- Holds eight plastic fan blades on a shaft at 2290 rpm.
- Datum: the outer face of the shaft's last bearing, counted outward.
- Shaft: 24 mm, ending at 51 mm, with an M8 thread in its end for a bolt and a 34 mm washer. Key 8 × 7 × 32 mm, from 9 to 41 mm, standing 3 mm proud.
- Bearing inner ring: 33.6 mm outside. The hub must press on it alone.
- Blades: flat roots 16 mm thick, centred at 33 mm, filling a ring from 30.1 to 77 mm radius. Each has one M6 screw at 54 mm radius. A loose 8 mm ring with a 60.3 mm bore clamps them from outside.
- Each blade pulls outward with about 0.5 kN; drive torque is about 6 N·m.
- Single blades must be replaceable. Wet, dusty air with copper spray.
- Ten a year.

Single blades can be changed if they are clamped, so the hub is a flange with a boss through it. The flange is 140 mm across and 12 mm thick, which gives the M6 screws nearly two diameters of thread in aluminium. The 60 mm boss centres the blade roots and guides the clamping ring.

A 33 mm nose reaches back to the bearing and touches only its inner ring. The other end stands at 53 mm, 2 mm beyond the shaft, so the end bolt's washer clamps the hub and not the shaft.

It is turned from 6061-T6, which keeps the overhung mass low, then anodised with the fits masked. The keyway is broached through the full length. That leaves only 1.2 mm of metal above its middle in the nose, and 0.7 mm at its corners. I accept this: the key bears almost wholly in the thick part, and 6 N·m at 12 mm radius is just 0.5 kN.

The model, in CadQuery:

```python
"""Impeller hub. z points outward from the middle of the blade roots; the bearing's face, the brief's datum, is at z = -33."""

import cadquery as cq

HOUSING_X = (690, 790)
FAN_SEAT_D = 24
FAN_KEY = (8, 7, 32)
HUB_KEYWAY = FAN_SEAT_D / 2 + 3.3
IMPELLER_X, IMPELLER_HUB_R, IMPELLER_WIDTH, IMPELLER_BOSS_D, BLADES, BLADE_PIN_R, BLADE_ROOT_T = 823, 70, 40, 60, 8, 54, 16

nose, bore = HOUSING_X[1] - IMPELLER_X, FAN_SEAT_D / 2 + 0.01
back, front = -IMPELLER_WIDTH / 2, IMPELLER_WIDTH / 2

hub = (
    cq.Workplane("XY", origin=(0, 0, back))
    .circle(IMPELLER_HUB_R)
    .extrude(-BLADE_ROOT_T / 2 - back)
    .edges("%CIRCLE")
    .chamfer(1)
)
boss = (
    cq.Workplane("XY", origin=(0, 0, -BLADE_ROOT_T / 2))
    .circle(IMPELLER_BOSS_D / 2)
    .extrude(front + BLADE_ROOT_T / 2)
    .faces(">Z")
    .edges()
    .chamfer(1)
)
spacer = (
    cq.Workplane("XY", origin=(0, 0, nose))
    .circle(33 / 2)
    .extrude(back - nose)
)
shaft = (
    cq.Workplane("XY", origin=(0, 0, nose))
    .circle(bore)
    .extrude(IMPELLER_WIDTH - nose)
)
keyway = (
    cq.Workplane("XY", origin=(0, 0, nose))
    .rect(FAN_KEY[0], HUB_KEYWAY * 2)
    .extrude(IMPELLER_WIDTH - nose)
    .intersect(
        cq.Workplane("XY", origin=(0, 0, nose))
        .box(IMPELLER_WIDTH, IMPELLER_WIDTH, IMPELLER_WIDTH - nose, centered=(True, False, False))
    )
)

result = (
    hub.union(boss)
    .union(spacer)
    .cut(shaft)
    .faces("<Z")
    .edges()
    .chamfer(0.5)
    .cut(keyway)
    .copyWorkplane(cq.Workplane("XY", origin=(0, 0, front)))
    .polarArray(BLADE_PIN_R, 0, 360, BLADES)
    .hole(6)
)
```
